A robot's head turns on this shaft, and its leads run up through it. 100 a year. Heights are from the seat of the drive pulley at the bottom.

- Pulley: seat at 0, in a pocket 34.5 mm across and 10 deep, with three holes for M3 screws on a 28 mm circle.
- Two sealed ball bearings, 35 x 47 x 7, at 63 to 70 and 103 to 110 mm. Their inner rings are 39 mm across outside. Both slide on from below.
- The housing's bore is 43 mm below the lower bearing. From 110 to 118 mm a fixed cover also has a 43 mm bore.
- Neck: seat at 129 mm, in a pocket 42.5 mm across and 7 deep, with four holes for M4 screws on a 32 mm circle.
- Six leads of 4 mm pass through with slack, and twist 50 degrees each way.
- Worst load: 80 N sideways, 225 mm above the upper bearing.
- The shaft must not lift out of its bearings.

Everything here is round and shares one axis, so I turn it from aluminium 6061-T6, with both bearing seats cut in one clamping. The bore is 22 mm. Six leads fill a fifth of it, so they can twist.

The load bends the shaft with 80 x 0.225 = 18 N m at the upper bearing. A tube of 35 over 22 mm takes that with 5 MPa, so wall thickness is set by the threads. The three M3 in the tail leave 1.5 mm on either side, and the four M4 in the head leave 3 mm.

The tail is 34 mm, so the bearings slide over it to their seats, which are 0.01 mm oversize. A shoulder of 38 mm stops the upper one and touches only its inner ring. Above it the head grows to 42 mm. A groove 1.6 mm wide under the lower bearing takes a spiral ring, which is 39.5 mm across and passes the 43 mm bore; a common circlip's lugs would not.

The part in CadQuery (millimetres):

```python
"""Spindle. Hollow, for the head's leads."""

import math
import cadquery as cq

PITCH = {3: 0.5, 4: 0.7, 5: 0.8, 6: 1, 8: 1.25}
BEARING_FIT = 0.01
PAN_BEARING, BEARING_Z = (35, 47, 7), (1233, 1273)  # 6807
SPINDLE_Z, SPINDLE_BORE, SPINDLE_HEAD, SPINDLE_TAIL, SPINDLE_PCD = (1170, 1299), 22, 42, 34, (28, 32)
CLIP_GROOVE = 33
CLIP_SLOT = 1.6


def polar(radius, angle):
    return radius * math.cos(math.radians(angle)), radius * math.sin(math.radians(angle))


def circle_of(diameter, count, first=45):
    return [polar(diameter / 2, first + 360 * k / count) for k in range(count)]


def spun(*outline):
    """A solid of revolution about z, from (radius, height) corners."""
    return cq.Workplane("XZ").polyline(outline).close().revolve(360, (0, 0, 0), (0, 1, 0))


def tap_drill_depth(d, thread):
    return thread + 3 * PITCH[d]


def tap(d, thread):
    """Blind tapped hole, with the tap drill's run-out and point."""
    core, deep = (d - PITCH[d]) / 2, tap_drill_depth(d, thread)
    return spun((0, 0), (d / 2, 0), (d / 2, thread), (core, thread), (core, deep), (0, deep + 0.6 * core))


SPINDLE_L = SPINDLE_Z[1] - SPINDLE_Z[0]
SPINDLE_THREADS = (8, 11)


def spindle_outline():
    """Radius and height, from the tail up: lead-in, circlip land, bearing seats, shoulder and head."""
    tail, seat, head = SPINDLE_TAIL / 2, (PAN_BEARING[0] + BEARING_FIT) / 2, SPINDLE_HEAD / 2
    land, shoulder = BEARING_Z[0] - SPINDLE_Z[0] - 6, BEARING_Z[1] + PAN_BEARING[2] - SPINDLE_Z[0]
    return [(tail - 0.5, 0), (tail, 0.5), (tail, land - 2), (seat, land), (seat, shoulder), (seat + 1.5, shoulder), (seat + 1.5, shoulder + 3),
            (head, shoulder + 3), (head, SPINDLE_L - 0.5), (head - 0.5, SPINDLE_L)]


groove = BEARING_Z[0] - SPINDLE_Z[0]
spindle = spun((SPINDLE_BORE / 2, 0), *spindle_outline(), (SPINDLE_BORE / 2, SPINDLE_L))
spindle = spindle.cut(spun((CLIP_GROOVE / 2, groove), (30, groove), (30, groove - CLIP_SLOT), (CLIP_GROOVE / 2, groove - CLIP_SLOT)))

tail_hole = tap(3, SPINDLE_THREADS[0])
for x, y in circle_of(SPINDLE_PCD[0], 3, 0):
    spindle = spindle.cut(tail_hole.translate((x, y, 0)))

head_hole = tap(4, SPINDLE_THREADS[1]).rotate((0, 0, 0), (1, 0, 0), 180)
for x, y in circle_of(SPINDLE_PCD[1], 4, 0):
    spindle = spindle.cut(head_hole.translate((x, y, SPINDLE_L)))

result = spindle
```
